A spraying drone needs a tank for 10 litres of pesticide or liquid fertiliser, with a level readable to the litre, 2,000 a year. From the floor below the aircraft's centre, nose toward -y, it rests on four lugs at z = 240 with M5 screws from below at (±122, ±68); the 18 mm legs beside them pass x = ±177 at z = 205 and lean in by 20° going up, each with its lug's 24 mm collar clamped round it from z = 232 to 258. On top, a 176 x 222 mm battery plate centred at y = 10 lies at z = 247 on M4 screws at (±75, -93) and (±75, 113), and the packs' strap, 25 mm wide and 1.5 mm thick, runs 165 mm across beneath it at y = 20; a pump plate is screwed underneath at z = 132, with M4 screws at (±50, 20) and (±50, 115). The filler neck, with a 60 mm mouth, must stand clear of the body's nose at y = -186, and the outlet, with a 22 mm mouth, leaves below at y = -70. With packs and pump it weighs 16 kg full and must survive 3 g landings.

HDPE withstands farm chemicals and is translucent enough to show the level. Rotational moulding makes this closed, irregular hollow in one piece, with a tool that 2,000 a year can pay for.

The body is 320 mm wide and 136 mm high. A snout reaches forward to y = -280 and puts the filler at y = -227, ahead of the nose. The top is sunk as a bay for the batteries, with a channel for their strap. Four deep recesses let the lugs in from the sides and below, and flutes clear the leaning legs.

At 3 g the lugs share 16 × 3 × 9.81 = 470 N, about 120 N each, which the 3 mm skin passes through broad seats. Screws in bare HDPE would creep loose, so blind pockets take flanged metal inserts without piercing the tank.

Ten small ledges in the front wall mark the litres, longer at five and ten. Threads would not release from this mould, so the filler and outlet are plain openings for welded necks.

CAD program (FreeCAD, mm):

```python
"""Tank."""

import math
import FreeCAD as App
import Part
from FreeCAD import Vector

SKID_X = 245
CUSHION_D = 35
SKID_Z = CUSHION_D / 2
LEG_Y = 68
LEG_LEAN = 20
BRACKET_Z = 232
LUG_T = 8
TANK_WALL, TANK_EDGE, TANK_RIM, TANK_COVE = 3, 9, 6, 4
TANK = [(132, 100, -120, 160, 25, 38), (172, 135, -160, 198, 39, 68),  # z, half width, front y, rear y, front and rear corner cuts
        (205, 160, -166, 204, 52, 83), (268, 140, -135, 176, 46, 77)]
TANK_BOTTOM, TANK_BELT = TANK[0][0], TANK[2][0]
SNOUT = [(160, 44, -165, -90, 20, 15), (TANK_BELT, 58, -280, -90, 32, 15), (265, 50, -276, -110, 28, 15)]
BAY = [(247, 92, -104, 220, 8, 8), (275, 102, -113, 230, 12, 8)]
RECESS, RECESS_FROM, TANK_SCREW_X = (80, 30), 108, 122  # from below, for the brackets' lugs and their screws
TANK_SEAT_Z = BRACKET_Z + LUG_T
LEG_FLUTE_R = 19  # round each leg
TICK_X, TICK_W, TICK_DEPTH, TICK_ZS = -76, (12, 20), 0.4, (152.5, 166.5, 178, 189, 198.5, 208, 217.5, 227.5, 237.5, 254.5)  # 1 to 10 litres
FILLER_Y = -227
FILLER_MOUTH = 60
OUTLET_Y = -70
OUTLET_MOUTH = 22
BATTERY_SCREWS = [(x, y) for x in (-75, 75) for y in (-93, 113)]
BATTERY_PLATE_Z = BAY[0][0]
STRAP_Y = 20
STRAP_CHANNEL = (168, 28, 2)
PUMP_BRACKET_SCREWS = [(x, y) for x in (-50, 50) for y in (20, 115)]
UP, DOWN = Vector(0, 0, 1), Vector(0, 0, -1)


def tan(angle):
    return math.tan(math.radians(angle))


def both_sides(half):
    """A closed outline from its half on +x."""
    return [*half, *[(-x, y) for x, y in reversed(half) if x]]


def inset(points, by):
    """An anticlockwise outline with every side moved inward."""
    corners = [Vector(x, y, 0) for x, y in points]
    normals = [UP.cross(b - a).normalize() for a, b in zip(corners, corners[1:] + corners[:1])]
    moved = [p + (m + n) * (by / (1 + m.dot(n))) for p, m, n in zip(corners, normals[-1:] + normals, normals)]
    return [(p.x, p.y) for p in moved]


def polygon(points):
    """A closed wire through 3D points."""
    corners = [Vector(*p) for p in points]
    return Part.makePolygon(corners + corners[:1])


def rounded_rectangle(length, width, radius, z):
    x, y = length / 2 - radius, width / 2 - radius
    arcs = [Part.makeCircle(radius, Vector(cx, cy, z), UP, start, start + 90)
            for cx, cy, start in ((x, y, 0), (-x, y, 90), (-x, -y, 180), (x, -y, 270))]
    lines = [Part.makeLine(a.valueAt(a.LastParameter), b.valueAt(b.FirstParameter))
             for a, b in zip(arcs, arcs[1:] + arcs[:1])]
    return Part.Wire([edge for pair in zip(arcs, lines) for edge in pair])


def flared(length, width, radius, z, height, angle):
    """A rounded block that widens from z on, upward or with a negative height downward."""
    grow = abs(height) * tan(angle)
    return Part.makeLoft([rounded_rectangle(length, width, radius, z),
                          rounded_rectangle(length + 2 * grow, width + 2 * grow, radius + grow, z + height)], True, True)


def fillet_seams(shape, parts, radius):
    """Rounds the edges where the parts of a fuse or cut meet."""
    old = []
    for part in parts:
        for edge in part.Edges:
            if not edge.Degenerated:
                box = edge.BoundBox
                box.enlarge(0.1)
                old.append((edge, box))
    seams = []
    for edge in shape.Edges:
        if edge.Degenerated:
            continue
        middle = edge.valueAt((edge.FirstParameter + edge.LastParameter) / 2)
        vertex = Part.Vertex(middle)
        if not any(box.isInside(middle) and e.distToShape(vertex)[0] < 0.001 for e, box in old):
            seams.append(edge)
    return shape.makeFillet(radius, seams)


def leg_x(z):
    return SKID_X - (z - SKID_Z) * tan(LEG_LEAN)


def on_legs(z):
    """Left front, left rear, right rear and right front leg, at that height."""
    return [App.Placement(Vector(), App.Rotation(UP, turn))
            * App.Placement(Vector(leg_x(z), y, z), App.Rotation(Vector(0, 1, 0), -LEG_LEAN))
            for turn in (0, 180) for y in (-LEG_Y, LEG_Y)]


TANK_SCREWS = [(side * TANK_SCREW_X, side * y) for side in (1, -1) for y in (-LEG_Y, LEG_Y)]
BRACKET_INSERT, PLATE_INSERT, INSERT_FLANGE_T = (11, 11, 7), (9, 9, 5.7), 1  # length, flange, pocket
BRACKET_POCKETS = [(Vector(x, y, TANK_SEAT_Z), UP) for x, y in TANK_SCREWS]
PLATE_POCKETS = [(Vector(x, y, z), inward)
                 for screws, z, inward in ((BATTERY_SCREWS, BATTERY_PLATE_Z, DOWN), (PUMP_BRACKET_SCREWS, TANK_BOTTOM, UP)) for x, y in screws]


def faceted(rows, radius, grow=0):
    """A solid through eight-sided levels, with rounded edges, moved out all round by grow."""
    low, high = rows[0][0] + radius, rows[-1][0] - radius
    levels = []
    for z, w, front, rear, a, b in rows:
        outline = inset(both_sides([(w - a, front), (w, front + a), (w, rear - b), (w - b, rear)]), radius)
        levels.append(polygon([(x, y, min(max(z, low), high)) for x, y in outline]))
    return Part.makeLoft(levels, True, True).makeOffsetShape(radius + grow, 0.0001, inter=True, join=0)


def insert_pocket(brass, wall):
    """A blind pocket with a seat for the flange, or with a wall the boss that the skin forms round it."""
    length, flange, pocket = brass
    d, depth, mouth, step = pocket + 2 * wall, length + 1 + wall, flange + 0.5 + 1.5 * wall, -INSERT_FLANGE_T - wall
    profile = [(0, 1), (mouth, 1), (mouth, step + 0.3 * wall), (d, step - 0.2 * wall), (d, -depth), (0, -depth)]
    room = Part.Face(polygon([(across / 2, 0, z) for across, z in profile])).revolve(Vector(), UP, 360)
    if wall:
        room = room.makeFillet(wall, [e for e in room.Edges if e.BoundBox.ZMax < -depth + 0.01])
    return room


def lug_recesses(wall=0):
    top = TANK_SEAT_Z + wall
    recess = flared(RECESS[0] + 2 * wall, RECESS[1] + 2 * wall, 8 + wall, top, TANK_BOTTOM - TANK_SEAT_Z, 2)
    recess = recess.makeFillet(2 + wall, [e for e in recess.Edges if e.BoundBox.ZMin > top - 0.01])
    x = RECESS_FROM + RECESS[0] / 2
    return [recess.translated(Vector(side * x, y, 0)) for side in (-1, 1) for y in (-LEG_Y, LEG_Y)]


def leg_flutes(wall=0):
    flute = Part.makeCylinder(LEG_FLUTE_R + wall, 80)
    return [flute.transformed(place.toMatrix()) for place in on_legs(TANK_BELT)]


def litre_ticks(wall=0):
    """A ledge in the front wall for each litre, longer for every fifth, that opens as the mould does; or with a wall the beads behind them."""
    hull = faceted(TANK, TANK_EDGE)
    ticks = []
    for litres, z in enumerate(TICK_ZS, 1):
        inside = Part.makeLine(Vector(TICK_X, -300, z), Vector(TICK_X, 0, z)).common(hull)
        y = min(v.Y for v in inside.Vertexes) + TICK_DEPTH
        away, half = math.copysign(6, z - TANK_BELT), TICK_W[litres % 5 == 0] / 2
        x = TICK_X - half
        if wall:
            ticks.append(Part.makeCylinder(wall, 2 * half, Vector(x, y, z), Vector(1, 0, 0)))
        else:
            profile = polygon([(x, y, z), (x, y - 0.2, z + away), (x, y - 3, z + away), (x, y - 3, z)])
            ticks.append(Part.Face(profile).extrude(Vector(2 * half, 0, 0)))
    return ticks


def tank_form(wall=0):
    """The tank as a solid, or with a wall the room inside it."""
    hull, snout, bay = faceted(TANK, TANK_EDGE, -wall), faceted(SNOUT, TANK_EDGE, -wall), faceted(BAY, 3, wall)
    recesses, flutes, ticks, floor = lug_recesses(wall), leg_flutes(wall), litre_ticks(wall), BATTERY_PLATE_Z - wall
    form = fillet_seams(hull.fuse(snout), [hull, snout], TANK_COVE + wall)
    openings = [bay, *recesses]
    form = fillet_seams(form.cut(openings), [form, *openings], TANK_RIM - wall)
    form = fillet_seams(form.cut(flutes), [form, *flutes], TANK_COVE - wall)
    form = form.cut(ticks)
    channel = flared(STRAP_CHANNEL[0] + 0.8 * wall, STRAP_CHANNEL[1] + 0.8 * wall, 2 + 0.4 * wall,
                     floor - STRAP_CHANNEL[2], STRAP_CHANNEL[2], 45)
    form = form.cut(channel.translated(Vector(0, STRAP_Y, 0)))
    for pockets, brass in ((BRACKET_POCKETS, BRACKET_INSERT), (PLATE_POCKETS, PLATE_INSERT)):
        pocket = insert_pocket(brass, wall)
        form = form.cut([pocket.transformed(App.Placement(at, App.Rotation(UP, way * -1)).toMatrix()) for at, way in pockets])
    return form


FILLER_BORE = Part.makeCylinder(FILLER_MOUTH / 2 + 2, TANK_WALL + 3, Vector(0, FILLER_Y, SNOUT[-1][0] + 1), DOWN)
OUTLET_BORE = Part.makeCylinder((OUTLET_MOUTH + 3) / 2, TANK_WALL + 3, Vector(0, OUTLET_Y, TANK_BOTTOM - 1), UP)

result = tank_form().cut(tank_form(TANK_WALL)).cut([FILLER_BORE, OUTLET_BORE])
Part.show(result)
```
